A pump blows air into the removable water tank of our mopping robot, and the air has to cross from robot to tank without a leak. Design the seal for this joint.

On the robot's side there is a round seat, open downward, 12.4 mm in diameter and 2.6 mm deep, with a 1.5 mm air hole in the middle of its roof. With the tank home, a flat land on the tank, also with a 1.5 mm hole, lies 2.8 mm below that roof. The tank slides in from the rear and comes under the seal over the last 17 mm, up a short ramp, so the joint is wiped sideways. The two holes may be 1 mm out of line.

Air pressure is about 2 kPa. The place is damp, and the tank is taken out after every cleaning. One per robot, 60,000 a year.

The joint sees low pressure but is opened often, wiped sideways and never quite in line. A soft ring pressed between two flat faces suits that better than a spigot, which a sliding tank couldn't enter.

It is a disc 12 mm across, which is glued into the seat with 0.2 mm all round. At 4 mm thick it stands 1.4 mm out of the seat, and the tank squeezes it to 2.8 mm, by 30 %. The foam must have closed cells, or air would seep through it and water would soak in.

The hole is 4 mm wide. Round a 1.5 mm port that allows 1.25 mm of misalignment before the ring covers any of it. The band left is 4 mm wide, as wide as the ring is thick, so it resists rolling over when the tank slides under it.

The shape is die-cut from sheet.

The part in CadQuery (millimetres):

```python
"""Port seal."""

import cadquery as cq

PORT_SEAL_D = 12
PORT_SEAL_T = 4


seal = cq.Workplane("XY").circle(PORT_SEAL_D / 2).circle(4 / 2).extrude(PORT_SEAL_T)

result = seal
```
